A robot's wrist housing has a window, 38 × 72 mm, through which its last motor's cables leave in a sleeve. Close the window and hold the sleeve's elbow fitting at its centre. The fitting has an M25 × 1.5 thread 10 mm long; its nut is 6 mm thick and 37 mm across the corners, and goes inside the window. From the window's centre, the aluminium housing has M4 threads at ±22 mm across by ±51 mm along, and two more at 24 mm across by ±12 mm along. The wrist's bending pulls the sleeve to and fro, and fitters open the window to reach the wiring. 120 a year.

The fitting's thread sets a limit: 10 mm less the 6 mm nut leaves 4 mm for the wall it clamps. Two millimetres of mild steel fit easily and stand up to the pull of the sleeve. It is one flat laser-cut blank, painted black.

The plate is 58 × 114 mm, so it overlaps the window by 10 mm at the sides and 21 mm at the ends. That is where the housing has metal for its threads. Six 4.5 mm holes match them. The two on the long side lie close to the fitting, where the pull comes in.

The centre hole is 25.4 mm, just over the thread. Because the nut fits within the 38 mm window, plate and fitting come off as one when the six screws are out. The corners are rounded to 3 mm.

CAD program (build123d, mm):

```python
"""Cable plate."""

import math
from collections import namedtuple
from build123d import *

CLEAR = {3: 3.4, 4: 4.5, 5: 5.5, 6: 6.6, 8: 9, 10: 11, 12: 13.5, 14: 15.5, 16: 17.5}
COUNTERBORE = {4: 8, 5: 10, 6: 11, 8: 15, 10: 18, 12: 20, 14: 24}
UP = (0, 0, 1)


def plane(at, way):
    """The plane through a point that faces a way."""
    return Plane(at, x_dir=(0, 1, 0) if abs(way[0]) == 1 else (1, 0, 0) if way[0] == 0 else (way[2], 0, -way[0]), z_dir=way)


def place(at, way=UP):
    return plane(at, way).location


def corners(w, h, r=0, centre=(0, 0)):
    return [(centre[0] + i * w / 2, centre[1] + j * h / 2, r) for i, j in ((-1, -1), (1, -1), (1, 1), (-1, 1))]


def mirrored(half):
    """A whole outline from its half above the first axis."""
    return half + [(p[0], -p[1], *p[2:]) for p in reversed(half) if p[1]]


def outline(points):
    """A sketch through corners (x, y) or (x, y, radius); a radius is cut down to what its two sides leave it."""
    if sum(a[0] * b[1] - a[1] * b[0] for a, b in zip(points, points[1:] + points[:1])) < 0:
        points = points[::-1]
    spots = [Vector(*p[:2]) for p in points]
    sides = [b - a for a, b in zip(spots, spots[1:] + spots[:1])]
    turns = [math.radians(sides[k - 1].get_angle(sides[k])) for k in range(len(spots))]
    reach = [p[2] * math.tan(turn / 2) if len(p) > 2 else 0 for p, turn in zip(points, turns)]
    room = [min(1, (edge.length - 0.2) / max(a + b, 1e-9)) for edge, a, b in zip(sides, reach, reach[1:] + reach[:1])]
    with BuildSketch() as sketch:
        with BuildLine():
            ends = []
            for k, spot in enumerate(spots):
                back, on, t = sides[k - 1].normalized(), sides[k].normalized(), max(0, reach[k] * min(room[k - 1], room[k]))
                ends.append((spot - back * t, spot + on * t))
                if t:
                    TangentArc(*ends[k], tangent=back)
            for (_, a), (b, _) in zip(ends, ends[1:] + ends[:1]):
                Line(a, b)
        make_face()
    return sketch.sketch


def prism(on, points, height, draft=0, edge=0, mode=Mode.ADD):
    """Extrudes an outline from a plane, with draft and a rounded far edge; a negative height goes behind the plane."""
    with BuildPart(mode=Mode.PRIVATE) as block:
        extrude(outline(points), abs(height), taper=draft)
        if edge:
            fillet(block.faces().sort_by(Axis.Z)[-1].edges(), edge)
        if height < 0:
            mirror(about=Plane.XY, mode=Mode.REPLACE)
    add(on.location * block.part, mode=mode)


def spin(on, profile, mode=Mode.ADD, arc=360):
    """Revolves a profile (r, z) about the normal of a plane."""
    revolve(on.location * (Plane.XZ * outline(profile)), Axis(on.origin, on.z_dir), arc, mode=mode)


class Holes(namedtuple("Holes", "name way at d depth pitch through sink reamed above lead", defaults=(0, False, None, False, 0, 0))):
    """A row of a hole table. With a pitch the holes are tapped to their depth; sink is a counterbore (d, depth); above is metal over the face; lead is a chamfer."""

    @property
    def drilled(self):
        return self.depth + (0 if self.through else 3 * self.pitch)

    def tools(self):
        sink_d, sink = self.sink or (0, 0)
        steps = [(sink_d, self.above, -sink)] * bool(self.sink) + [(self.d, -sink if self.sink else self.above, -self.depth)]
        steps += [(self.d - self.pitch, -self.depth, -self.drilled)] * (self.drilled > self.depth)
        rim, *wall = [(d / 2, z) for d, top, low in steps for z in (top, low)]
        mouth = [(self.d / 2 + self.lead + self.above, self.above), (self.d / 2, -self.lead)] if self.lead else [rim]
        with BuildPart(mode=Mode.PRIVATE) as tool:
            spin(Plane.XY, [(0, self.above), *mouth, *wall, (0, -self.drilled)])
        return [place(p, self.way) * tool.part for p in self.at]

    def seats(self, lift=0):
        """Where the heads of the screws bear."""
        return [place(Vector(p) + Vector(self.way) * (lift - (self.sink or (0, 0))[1]), self.way) for p in self.at]

    def threads(self):
        ends = [(Vector(p), Vector(p) - Vector(self.way) * self.depth) for p in self.at if self.pitch]
        return [{"male": False, "d": self.d, "pitch": self.pitch, "from": tuple(a), "to": tuple(b)} for a, b in ends]


def clearance(name, way, at, size, depth, sink=0, **more):
    return Holes(name, way, at, CLEAR[size], depth, 0, True, (COUNTERBORE[size], sink) if sink else None, **more)


def machine(*tables):
    """Cuts the faces and seats, then the holes."""
    cuts = [cut for table in tables for cut in table]
    for cut in sorted(cuts, key=lambda cut: isinstance(cut, Holes)):
        add(cut.tools(), mode=Mode.SUBTRACT, clean=False)


CABLE_PLATE = (58, 114)
CABLE_PLATE_T = 2
CABLE_PLATE_SCREWS = mirrored([(24, 12), (22, 51), (-22, 51)])
GLAND_THREAD = 25  # M25 x 1.5, on the sleeve's elbow fitting
CABLE_PLATE_HOLES = clearance("Screw holes", UP, [(*p, CABLE_PLATE_T) for p in CABLE_PLATE_SCREWS], 4, CABLE_PLATE_T)

with BuildPart() as plate:
    prism(Plane.XY, corners(*CABLE_PLATE, 3), CABLE_PLATE_T)
    Hole(GLAND_THREAD / 2 + 0.2)
    machine([CABLE_PLATE_HOLES])

result = plate.part
```
